A safety scanner hangs at each drive-end corner of a driverless truck, where rack posts and pallets hit first. Design the guard round it; 200 a year, welded to the frame. x is toward the forks, y from the centreline, z from the floor.
- Scanner axis at x −315, y 408. Its body is 80 square with 16 mm corners, turned 45°, from z 207 down to 127. Its window is below that, to z 77, and must see out over the corner and along the side.
- Side plate: outer face at y 397, reaching forward to x −238; a body panel covers it behind x −182.
- Skirt: outer face on a 1,500 radius about x 1,175, y 0. It is cut away beyond y 271 up to z 212.
- Roof: a 5 mm plate from z 207 to 212, from which the scanner hangs. It fills the guard and is welded to its inside.
- Stay inside y 500.

The scanner must look out under its guard, so the guard is a band only 85 mm high, from z 127, where the body ends, to z 212, where the skirt is whole again.

One strip of 5 mm S235 is laser-cut and bent in a press brake with a radius punch. It starts flat on the side plate, 2 mm short of the panel, flares out to y 465, passes round the corner at x −372 and returns to the skirt. There it lies along the outer face for about 21 mm, so both ends have a lap to weld. A single strip has no seam at the corner that takes the blows.

All bends have a 40 mm inside radius, so a rack post slides off instead of catching. Turned 45°, the scanner reaches 50 mm from its axis, which leaves 2 mm to the guard at the front and side. That keeps the truck narrow, but a hard dent there will reach the scanner.

The part in CadQuery (millimetres):

```python
"""Scanner guard. It flares out from the side plate round its scanner, which stands clear of the side so that it sees along it, and returns to the skirt.
z = 0 is at its mid-height, 169.5 mm above the floor. It is drawn for the corner at +y; turned over about x, it fits the other."""

from math import cos, radians, sin
import cadquery as cq

HALF = 400
PANEL_T = 3
SIDE_OUT = HALF - PANEL_T
EDGE_X = -187
EDGE_T = 5
NOSE_X = EDGE_X + EDGE_T
SKIRT_X = -325
SKIRT_R = 1500
SKIRT_BAND_Z = 212
GUARD_X, GUARD_Y, GUARD_FLARE, GUARD_Z, GUARD_T, GUARD_R = -372, (335, 465), (-215, -275), (127, SKIRT_BAND_Z), 5, 40
GUARD_LAP_ANGLE = 9.2
GUARD_LAP = (32, -10)


def outline(corners):
    """A sketch through corners (u, v), or (u, v, radius) where one is rounded."""
    points = [c[:2] for c in corners]
    sketch = cq.Sketch().polygon([*points, points[0]])
    for u, v, radius in (c for c in corners if len(c) > 2 and c[2]):
        sketch.reset().vertices(cq.selectors.NearestToPointSelector((u, v, 0))).fillet(radius)
    return sketch.reset()


def polar(radius, angle, centre=(0, 0)):
    return (centre[0] + radius * cos(radians(angle)), centre[1] + radius * sin(radians(angle)))


def bent(path, thickness, radius):
    """The section of a sheet that lies to the left of a path and is bent at its corners."""
    ways = [(cq.Vector(*b) - cq.Vector(*a)).normalized() for a, b in zip(path, path[1:])]
    here, there = [], []
    for point, before, after in zip(path, [ways[0], *ways], [*ways, ways[-1]]):
        mitre = cq.Vector(0, 0, 1).cross(before + after) * (thickness / (1 + before.dot(after)))
        turn = before.cross(after).z
        radii = (0, 0) if abs(turn) < 1e-9 else (radius + thickness, radius) if turn > 0 else (radius, radius + thickness)
        here.append((*point, radii[0]))
        there.append((point[0] + mitre.x, point[1] + mitre.y, radii[1]))
    return here + there[::-1]


GUARD_RETURN = [polar(run, 90 - GUARD_LAP_ANGLE, polar(SKIRT_R + GUARD_T, 180 - GUARD_LAP_ANGLE, (SKIRT_X + SKIRT_R, 0))) for run in GUARD_LAP]

height, start = GUARD_Z[1] - GUARD_Z[0], SIDE_OUT + GUARD_T
path = [(NOSE_X - 2, start), (GUARD_FLARE[0], start), (GUARD_FLARE[1], GUARD_Y[1]), (GUARD_X, GUARD_Y[1]), (GUARD_X, GUARD_Y[0]), *GUARD_RETURN]
guard = (
    cq.Workplane("XY")
    .workplane(offset=-height / 2)
    .placeSketch(outline(bent(path, GUARD_T, GUARD_R)))
    .extrude(height)
)

result = guard
```
